- A drive shaft's end pokes out through the lid of a belt case on a field robot. Cover it, so that tall weeds can't wrap round it and mud stays out.
- Lid: 3 mm thick, with a 29 mm hole. Measure outward from its outer face.
- Shaft: the tip is at 8 mm. An M10 lock nut, 18.5 mm across its corners, ends at 6.4 mm. Both turn at about 180 rpm.
- The shaft's axis can stand up to 2.5 mm above or below the hole's centre, depending on how the chain is tensioned.
- Tall weeds may brush past, so stay within 20 mm of the lid.
- No load but knocks from stems and stones.
- Forty a year, and the cap stays on the lid when that comes off.

Chain tension sets the bore. The nut's corners sweep 9.25 mm, plus 2.5 mm of offset, or 11.75 mm in all. A 25 mm bore leaves 0.75 mm round them at either end of the adjustment.

The bore is 12 mm deep from the lid's inner face, so its floor lies 1 mm beyond the shaft's tip. Another 3 mm of metal closes the end and takes the knocks. The cap stands 12 mm out of the lid, well inside the 20 mm allowed.

Everything is round, so I turn it from 6061-T6 bar. A spigot 28.8 mm across and 3 mm long enters the lid's hole and is glued there. The rim above it is 34 mm across, so it covers the joint and stops the cap from being pushed through. Outside, the crown tapers from 34 to 26 mm, which lets stems slide off.

The model, in CadQuery:

```python
"""Shaft cap. z runs outward from the lid's inner face, so the lid's outer face is at z = 3."""

import cadquery as cq

LID_T = 3
CAP_SEAT, CAP_D = 29, 34
LEAD = 0.5
CAP_PROFILE = [(CAP_SEAT / 2 - 0.1 - LEAD, 0), (CAP_SEAT / 2 - 0.1, LEAD), (CAP_SEAT / 2 - 0.1, LID_T), (CAP_D / 2, LID_T), (CAP_D / 2, 9), (13, 15)]
CAP_BORE = (25, 12)

bore_d, bore_depth = CAP_BORE
bore = cq.Workplane("XY").circle(bore_d / 2).extrude(bore_depth)

cap = (
    cq.Workplane("XZ")
    .polyline([(0, 0), *CAP_PROFILE, (0, CAP_PROFILE[-1][1])])
    .close()
    .revolve(360, (0, 0, 0), (0, 1, 0))
    .cut(bore)
)

result = cap
```
